This base of a 50 ohm coaxial switch (300 a year) takes four M4 panel screws on a 55 mm square; heights run from its front face. Nine 1/4-36 UNS jacks screw in (thread to 2.7) and bottom at 5.4, on the axis and every 45° at radius 19.56, each pulled sideways by 100 N at 7.9 out; their centre posts end at 7, 1.6 thick in the outer jacks and 1.4 with a 2.6 head on the axis; from each outer jack to the axis a 1 by 0.5 bar, 2.2 wide at its middle, drops from 7.5 to 7 on a 2.6 shoe and 2.4 spring (radius 10.5, seat at 1.5), between four 1 mm pins (5.5 and 15.5 out, 1.1 off centre, feet at 4.3). At height 8 come a 46 lid with eight M2 screws (radius 17.5, from 22.5°), four M2 screws (radius 8.5, from 22.5°), two 2 mm dowels (radius 8.5, 67.5° and 247.5°) and four M3 columns (radius 26, from 40°), and a 60.5 bore cover ends at 4.8.

Every bore and channel must share one datum, and the base is also the RF ground, so it is milled from one block of 6061-T6 in two set-ups and nickel plated. The channels are 3 wide and 1.5 deep: the closed bar then lies midway, with 0.5 of air above and below, close to 50 ohm. They meet in a 9 mm junction and end inside the 3.7 port bores, so no square corner is left for the cutter.

Round each shoe a 4.6 bay, 2.3 deep, keeps the ground away from the wider middle of the bar. A 2.8 pocket below it guides the spring.

The flange is 65 square and 4.5 thick, which leaves 2.9 outside the 4.2 panel holes. A 60.4 pilot up to height 6.5 centres the cover. Ears 7 wide carry the column threads out to radius 26. A sideways pull puts about 150 MPa on the jack's 2.5 mm of full thread, well under the alloy's yield.

The model, in CadQuery:

```python
"""RF body."""

from math import cos, hypot, radians, sin, tan
import cadquery as cq

LEAD_IN = 0.3  # chamfer where one piece enters another
EDGE_BREAK = 0.2
DRILL_POINT = 118
PITCH = {2: 0.4, 3: 0.5}  # ISO metric coarse
FLANGE, FLANGE_T, FLANGE_R = 65, 4.5, 3
MOUNT_PITCH, MOUNT_D = 55, 4.2
COVER_D = 62.5
COVER_WALL = 1
COVER_BORE = COVER_D - 2 * COVER_WALL
PILLAR_R, PILLAR_ANGLE, PILLAR_M = 26, 40, 3  # the four cover screws and the columns under them
WAYS = 8
STEP = 360 / WAYS
PORT_R = 19.56
PILOT_D, PILOT_Z = COVER_BORE - 0.1, 6.5  # centres the cover
DECK_D, DECK_Z = 46, 8  # the face under the lid
PAD_W, PAD_BLEND = 7, 3.5  # under the pillars
STROKE, REED_T, REED_W = 0.5, 0.5, 1  # the closed reed lies midway in its channel, a 50 ohm line
CHANNEL_W, CHANNEL_H = 3, REED_T + 2 * STROKE
FLOOR_Z = DECK_Z - CHANNEL_H
JUNCTION_D = 9  # where the channels meet
AIR_LINE_D = 3.7  # 50 ohm round a port's post
FUNNEL_D = 4.4  # keeps the floor away from the common post's head
PUSHER_R = 10.5
BAY_D, BAY_DEPTH = 4.6, 2.3  # keeps the line at 50 ohm round the reed's eye
POCKET_D, POCKET_Z = 2.8, 1.5  # for the return spring
GUIDE_D = 1
GUIDE_HOLE = 1.05
GUIDE_Z = 4.3
GUIDE_SPAN, GUIDE_PLAY = 10, 0.1
LID_SCREW_R = 17.5
LID_M = 2
INNER_R = 8.5
DOWEL_TIGHT = 1.98
DOWEL_DRILL = 1.8
DOWEL_DEPTH, DOWEL_DRILLED = 4, 4.6
LID_TAP, PILLAR_TAP = 4.6, 5.5  # thread depths in the body
SMA_M = 6.35
SMA_TAP_DRILL = 5.65
SEAT_Z = 5.4
SMA_TAP = 4.3


def polar(radius, angle):
    return radius * cos(radians(angle)), radius * sin(radians(angle))


def spot(place, x=0, y=0):
    """Where a point of that place lies, seen along the switch's axis."""
    return (place * cq.Location((x, y, 0))).toTuple()[0][:2]


WAY_PLACES = [cq.Location((0, 0, 0), (0, 0, 1), 90 + STEP * k) for k in range(WAYS)]
PILLAR_ANGLES = [PILLAR_ANGLE + 90 * k for k in range(4)]
PILLARS = [polar(PILLAR_R, angle) for angle in PILLAR_ANGLES]
MOUNTS = [(x * MOUNT_PITCH / 2, y * MOUNT_PITCH / 2) for x, y in ((1, 1), (-1, 1), (-1, -1), (1, -1))]
PORTS = [spot(way, PORT_R) for way in WAY_PLACES] + [(0, 0)]
PUSHERS = [spot(way, PUSHER_R) for way in WAY_PLACES]
GUIDE_Y = (REED_W + GUIDE_D) / 2 + GUIDE_PLAY
GUIDES = [spot(way, PUSHER_R + x * GUIDE_SPAN / 2, y * GUIDE_Y) for way in WAY_PLACES for x, y in ((-1, -1), (1, -1), (1, 1), (-1, 1))]
LID_SCREWS = [polar(LID_SCREW_R, STEP * (k + 0.5)) for k in range(WAYS)]
CARRIER_SCREWS = [polar(INNER_R, STEP / 2 + 90 * k) for k in range(4)]
DOWELS = [polar(INNER_R, 1.5 * STEP + 180 * k) for k in range(2)]


def point_length(d):
    return d / 2 / tan(radians(DRILL_POINT / 2))


def turned(*profile):
    """A round cutter from its half profile of radii and heights."""
    return cq.Workplane("XZ").polyline(profile).close().revolve(360, (0, 0, 0), (0, 1, 0)).val()


def drilled(d, depth):
    """A blind hole with the drill's point."""
    return turned((0, 0), (d / 2, 0), (d / 2, -depth), (0, -depth - point_length(d)))


def stepped(d, depth, drill, drill_depth):
    """A chamfered hole that goes on as a narrower drilled one."""
    return turned(
        (0, 0),
        (d / 2 + EDGE_BREAK, 0),
        (d / 2, -EDGE_BREAK),
        (d / 2, -depth),
        (drill / 2, -depth),
        (drill / 2, -drill_depth),
        (0, -drill_depth - point_length(drill)),
    )


def tap_drill_depth(m, depth):
    return depth + 1.5 * PITCH[m] + 0.05


def tapped(m, depth):
    """A blind thread with its tap-drill hole."""
    return stepped(m, depth, m - PITCH[m], tap_drill_depth(m, depth))


def cut_at(part, cutter, points, z=DECK_Z):
    """Cuts the same hole at each point on that level."""
    return part.pushPoints([(x, y, z) for x, y in points]).cutEach(lambda loc: cutter.moved(loc), True)


def eared_disc(d, ear_w, blend, height):
    """A disc with an ear for each pillar."""
    disc = cq.Workplane("XY").circle(d / 2).extrude(height)
    for angle in PILLAR_ANGLES[:2]:
        disc = disc.union(cq.Workplane("XY").slot2D(2 * PILLAR_R + ear_w, ear_w, angle).extrude(height))

    def is_corner(edge):
        c = edge.Center()
        return abs(hypot(c.x, c.y) - d / 2) < 0.001 and abs(c.y) > 0.001

    return disc.edges("|Z").filter(is_corner).fillet(blend)


flange = (
    cq.Workplane("XY")
    .rect(FLANGE, FLANGE)
    .extrude(FLANGE_T)
    .edges("|Z")
    .fillet(FLANGE_R)
    .faces("|Z")
    .edges()
    .chamfer(EDGE_BREAK)
)
pilot = cq.Workplane("XY").circle(PILOT_D / 2).extrude(PILOT_Z).faces(">Z").edges().chamfer(LEAD_IN)

body = flange.union(pilot).union(eared_disc(DECK_D, PAD_W, PAD_BLEND, DECK_Z))
body = body.pushPoints(MOUNTS).circle(MOUNT_D / 2).cutThruAll()

# junction and channels
channels = cq.Workplane("XY", origin=(0, 0, FLOOR_Z)).circle(JUNCTION_D / 2).extrude(CHANNEL_H)
for k in range(WAYS // 2):
    channel = cq.Workplane("XY", origin=(0, 0, FLOOR_Z)).rect(2 * PORT_R, CHANNEL_W).extrude(CHANNEL_H)
    channels = channels.union(channel.rotate((0, 0, 0), (0, 0, 1), STEP * k))
body = body.cut(channels)

port = turned(
    (0, 0),
    (SMA_M / 2 + EDGE_BREAK, 0),
    (SMA_M / 2, EDGE_BREAK),
    (SMA_M / 2, SMA_TAP),
    (SMA_TAP_DRILL / 2, SMA_TAP),
    (SMA_TAP_DRILL / 2, SEAT_Z),
    (AIR_LINE_D / 2, SEAT_Z),
    (AIR_LINE_D / 2, DECK_Z),
    (0, DECK_Z),
)
body = cut_at(body, port, PORTS, 0)

funnel = turned(
    (0, 0),
    (FUNNEL_D / 2, 0),
    (AIR_LINE_D / 2, -(FUNNEL_D - AIR_LINE_D) / 2),
    (0, -(FUNNEL_D - AIR_LINE_D) / 2),
)
body = cut_at(body, funnel, [(0, 0)], FLOOR_Z)

bay = turned(
    (0, 0),
    (BAY_D / 2, 0),
    (BAY_D / 2, -BAY_DEPTH),
    (POCKET_D / 2, -BAY_DEPTH),
    (POCKET_D / 2, POCKET_Z - DECK_Z),
    (0, POCKET_Z - DECK_Z),
)
body = cut_at(body, bay, PUSHERS)
body = cut_at(body, drilled(GUIDE_HOLE, DECK_Z - GUIDE_Z), GUIDES)
body = cut_at(body, tapped(LID_M, LID_TAP), LID_SCREWS + CARRIER_SCREWS)
body = cut_at(body, tapped(PILLAR_M, PILLAR_TAP), PILLARS)
body = cut_at(body, stepped(DOWEL_TIGHT, DOWEL_DEPTH, DOWEL_DRILL, DOWEL_DRILLED), DOWELS)

result = body
```
